Background: in a rehabilitation glove the ring and little fingers each carry an actuator on a cloth sleeve. A piece between them closes the gap and keeps the two sleeves from rolling apart.

Requirements, with the datum at the middle of the front edge, x across toward the little finger and y back toward the knuckles:
- sewn to the ring finger's sleeve from (-8.1, 0) to (-7.4, 20.4) mm;
- sewn to the little finger's sleeve from (8.1, 0) to (6.4, 20.4) mm;
- both sleeves are 1.5 mm neoprene;
- it must give when one finger closes and the other is rested;
- it lies against skin, in daily use;
- 30,000 a year.

The two seams fix the sides, so what is left to choose is the cloth and the front edge. I take the sleeves' own 1.5 mm neoprene. It stretches when one finger closes alone, is soft on the skin, and sews to the sleeves with the same needle and thread.

The piece is a flat four-sided blank, 16.2 mm wide in front, 13.8 mm at the root and 20.4 mm long, cut in one stroke of a steel-rule die. It needs no shaping, because the seams pull it into place between the fingers. The front edge is cut back by about 3 mm in a shallow vee, with a 2 mm radius at its bottom so that the cut has no sharp corner to tear from. The four outer corners have 0.4 mm radii.

The model, in CadQuery:

```python
"""Ring web."""

import math
import cadquery as cq

GROUP_PITCH = 15.5  # collar to collar, along the bellows
GROUP_BEND = 10  # bend of one group on the relaxed hand
ARC_R = GROUP_PITCH / math.radians(GROUP_BEND)
RAIL_DROP = 10
RAIL_T = 1
DIGITS = {
    "thumb": (5, 100, (-0.05, 2), (-56.4, -23.3, 267.6, -35.5, 11.5, -49), -11),
    "index": (7, 200, (0.5, 3), (-29.5, -63.9, 291.4, -20.5, -12.5, -7.5), -1),
    "middle": (8, 200, (-0.3, 4), (-4.9, -75.2, 291.2, -7, -10, -1), 7),
    "ring": (7, 200, (0, 3), (19.7, -67.2, 285.6, 3.8, -8.5, 1.3), 21),
    "little": (6, 180, (0.05, 2), (45.5, -56.3, 268.9, 15.8, -10, 11), 35),
}
BLUE_T = 1.5
FINGER_R = 11
CLOTH_DROP = RAIL_DROP + RAIL_T / 2  # bellows' axis to the cloth on the finger's back
JOINT_DROP = CLOTH_DROP + FINGER_R  # and to the finger's own axis
FINGER_WEBS = {"index": ("middle", 0.4, 2.8, -0.4), "middle": ("ring", 0.3, 2.2, 0.6), "ring": ("little", 0.3, 2, 0.45)}
WEB_ANGLE, WEB_NOTCH = 80, 3  # round the finger from its crown; depth of the notch in front


def pos(x, y, z):
    return cq.Location(cq.Vector(x, y, z))


def turn(axis, angle):
    return cq.Location(cq.Vector(0, 0, 0), cq.Vector(*axis), angle)


def frame(x, y, z, yaw=0, pitch=0, roll=0):
    return pos(x, y, z) * turn((0, 0, 1), yaw) * turn((1, 0, 0), pitch) * turn((0, 1, 0), roll)


def point(place, x=0, y=0, z=0):
    return cq.Vector(*(place * pos(x, y, z)).toTuple()[0])


def bent(s):
    """From one place on a bellows' axis to the place s groups further on; a digit runs toward -y."""
    return pos(0, 0, -ARC_R) * turn((1, 0, 0), s * GROUP_BEND) * pos(0, 0, ARC_R)


def station(digit, s):
    """On the bellows' axis, s groups from the root block."""
    return frame(*DIGITS[digit][3]) * bent(s)


def finger_web_corners(finger):
    """The corners (x, y, radius) of the web beside that finger."""
    other, root, front, behind = FINGER_WEBS[finger]
    seam = lambda digit, s, side: point(station(digit, s) * pos(0, 0, -JOINT_DROP) * turn((0, 1, 0), side * WEB_ANGLE), 0, 0, FINGER_R + 0.1)
    a, b, c, d = seam(finger, root, 1), seam(finger, front, 1), seam(other, front + behind, -1), seam(other, root + behind, -1)
    plane = cq.Plane(origin=(b + c) * 0.5, xDir=c - b, normal=(c - b).cross(a + d - b - c))
    a, b, c, d = ((round(at.x, 1), round(at.y, 1), 0.4) for at in map(plane.toLocalCoords, (a, b, c, d)))
    return [a, b, (0, WEB_NOTCH, 2), c, d]


finger = "ring"

corners = finger_web_corners(finger)
web = cq.Workplane("XY").polyline([corner[:2] for corner in corners]).close().extrude(BLUE_T)
for x, y, r in corners:
    web = web.edges("|Z").edges(cq.selectors.NearestToPointSelector((x, y, BLUE_T / 2))).fillet(r)

result = web
```
